Behind a welding socket sits a live M8 stud that nobody should touch or drop a tool on. Please design its cover.

The socket is held in an upright steel plate, 50 mm high and centred on the socket's axis, that reaches 32.5 mm outward from the axis and further inward. The cover joins the plate's rear face, which is the datum. Behind it, a nut 34.6 mm across corners stands 8 mm out, and the stud ends 39 mm out. A cable lug hangs down from the stud, and its 12 mm cable leaves downwards. The lug's nut must be reachable with a spanner.

A hand lever hangs 91 mm behind the plate and swings towards it; leave it as much swing as you can. Expect knocks and spatter. We build 300 a year.

The cable needs the underside open and the spanner needs the rear open, so the cover is a channel of three walls; the plate closes the front. It is laser-cut from 2 mm S235, folded twice and tumbled, then welded to the plate.

It is 65 mm wide, so its outer wall ends flush with the plate's edge, and the 61 mm inside leaves 13 mm beside the socket's nut. The sides are 50 mm high, as the plate is, and reach 25 mm below the stud.

Length is a trade between cover and lever. At 61 mm the channel runs 22 mm past the end of the stud and leaves the lever 30 mm before it touches. A longer cover would hide the stud better but take that swing away.

On its own, the cover stops a dropped tool but not a finger: the stud ends only 22 mm inside the open rear, beside the lever, and the bare lug ends 31 mm below the stud, 6 mm lower than the sides. So an insulating rubber elbow boot encloses the stud, its nut, the lug and the 8 mm of live brass that lies bare between the lug and the socket's plastic neck. It grips that 25 mm neck on the 11 mm that show behind the socket's nut, and reaches 40 mm below the stud, so 9 mm onto the cable's sheath. It is slipped onto the cable before the lug is bolted on; for the spanner it peels off the neck and slides down the cable.

The model of the cover, in FreeCAD; the boot is a separate piece:

```python
"""Socket shroud. z = 0 is its top."""

import FreeCAD as App
import Part
from FreeCAD import Vector

BRACKET_H = 50
SHROUD_W, SHROUD_T, SHROUD_L = 65, 2, 61  # open below and behind, so a rubber boot insulates the stud and its lug


def rounded_block(half_width, top, radius):
    """A block from the bottom of the shroud up to top, with its two long top edges rounded."""
    block = Part.makeBox(2 * half_width, SHROUD_L, BRACKET_H + top, Vector(-half_width, 0, -BRACKET_H))
    edges = [
        e for e in block.Edges
        if abs(e.CenterOfMass.z - top) < 1e-4 and abs(abs(e.CenterOfMass.x) - half_width) < 1e-4
    ]
    return block.makeFillet(radius, edges)


a, t = SHROUD_W / 2, SHROUD_T
shroud = rounded_block(a, 0, 2 * t).cut(rounded_block(a - t, -t, t))

result = shroud
Part.show(result)
```
